- 200,000 a year are needed of this pivot, which joins the two levers of a pair of heavy cutting pliers for good and lets one of them turn.
- Heights are measured from the plane where the levers meet, z = 0. Each lever is 8 mm thick there.
- Turning lever, z = −8 to 0: 10 mm bore, with a 12.5 mm counterbore 2.02 mm deep from the outer face. The bore's edges have 0.3 mm chamfers.
- Fixed lever, z = 0 to 8: 8.5 mm hole with a 0.3 mm chamfer at z = 0, and a 90° countersink opening to 12 mm at z = 8.
- Nothing may stand proud of either outer face.
- Play: room for an oil film but no more than 0.10 mm across the bore, and under 0.05 mm endways. Fitting must not clamp the turning lever.
- Load: 8.1 kN of shear at z = 0, with some endways pull because the cut is off-centre.
- Hardness 25 to 50 HRC on the running surface; oiled occasionally.

Fitting must not clamp the joint, and that decides the shape: a stepped rivet whose shoulder, not its tail, sets the play. The 9.97 mm journal is 6 mm long. The turning lever leaves 5.98 mm under its counterbore, so 0.02 mm of end play remains once the shoulder seats at z = 0.

The shank fills the 8.5 mm hole. In shear it carries 8,100 / 56.7 = 143 MPa. Its tail is upset hot into the 90° countersink, and both ends are ground flush, 16 mm apart. The head is 12.42 mm across and 2 mm thick, so it turns freely in its recess.

The steps suit cold heading in 23MnB4. The skin is hardened to 40 HRC short of the tail, which must stay soft enough to set. One plunge grind finishes all the steps together. Radii of 0.2 mm under head and shoulder ease the corners and clear the levers' 0.3 mm chamfers. The soft tail may bed in slightly under the hardest cuts.

CAD program (FreeCAD, mm):

```python
"""Rivet. As set: the shoulder seats on the fixed half, so the upset tail cannot clamp the joint."""

from math import isclose
import FreeCAD as App
import Part
from FreeCAD import Vector

THICK = 16  # joint thickness to ASME B107.20
FACE = THICK / 2
HEAD_D, HEAD_H, HEAD_PLAY = 12.5, 2, 0.08
BORE_D, SHANK_D, TAIL_D = 10, 8.5, 12
UNDER_R = 0.2
PLAY = 0.03
HEAD_R, JOURNAL_R = (HEAD_D - HEAD_PLAY) / 2, (BORE_D - PLAY) / 2


def rims(part, diameter):
    """The full circles of that size, lowest first."""
    circles = [edge for edge in part.Edges
               if isinstance(edge.Curve, Part.Circle) and isclose(2 * edge.Curve.Radius, diameter)]
    return sorted(circles, key=lambda edge: edge.Curve.Center.z)


shank, tail = SHANK_D / 2, TAIL_D / 2
points = [(0, -FACE), (HEAD_R, -FACE), (HEAD_R, HEAD_H - FACE), (JOURNAL_R, HEAD_H - FACE), (JOURNAL_R, 0),
          (shank, 0), (shank, FACE - tail + shank), (tail, FACE), (0, FACE), (0, -FACE)]
profile = Part.Face(Part.makePolygon([Vector(x, 0, z) for x, z in points]))
part = profile.revolve(Vector(0, 0, 0), Vector(0, 0, 1), 360)
part = part.makeFillet(UNDER_R, [rims(part, 2 * JOURNAL_R)[0], rims(part, SHANK_D)[0]])

result = part
Part.show(result)
```
